The thin folded skirt under a lifting table's top plate has 2 mm walls, too thin for threads. Provide the threaded pieces that let the plate hold it: four for each table, 960 a year. From the table's centre, the skirt's long walls have their inner faces at y = ±162, and their upper edges touch the plate.

M6 countersunk screws come down through the 15 mm plate at y = ±144, at x = 110, 189.5 and 269 and the same on the other side. They end 10 mm below the plate. Steel arms of the table's carrier occupy the same level for x below 49 and above 332. A skirt with its bellows weighs under 5 kg and takes occasional knocks.

Three screws in a row, close to a wall, call for one flat bar per group. One bar is quicker to place than three nuts, and it stiffens the wall's upper edge.

It is S235, which welds easily to the thin skirt, laser-cut at 200 × 30 × 6. Centred on the middle screw, it spans x = 89.5 to 289.5 and stays 40 mm or more from the carrier's arms. The outer screws are then 20.5 mm from its ends.

A width of 30 mm puts the screws 18 mm from the welded edge and 12 mm from the free one. The row is therefore 3 mm off the bar's centre line, toward the middle of the table.

The 6 mm thickness gives an M6 thread one diameter of engagement, ample for a few kilograms. The holes go right through, as the screws are longer than the bar is thick. They are drilled and tapped after welding, so that they match the plate.

CAD program (CadQuery, mm):

```python
"""Rim bar. The origin is the middle of its underside, not the table's centre.

X runs along the bar, Y points to the skirt's wall, and Z up to the plate."""

import cadquery as cq

TABLE = (826, 328)
RIM_T = 2
EDGE_ROW = 144
EDGE_X = (110, 189.5, 269)
RIM_BAR = (200, 30, 6)

RIM_BAR_Y = TABLE[1] / 2 - RIM_T - RIM_BAR[1] / 2
RIM_BAR_HOLES = [(x - EDGE_X[1], EDGE_ROW - RIM_BAR_Y) for x in EDGE_X]

# Threads are plain, at their major diameter.
result = (
    cq.Workplane("XY")
    .rect(*RIM_BAR[:2])
    .pushPoints(RIM_BAR_HOLES)
    .circle(6 / 2)
    .extrude(RIM_BAR[2])
)
```
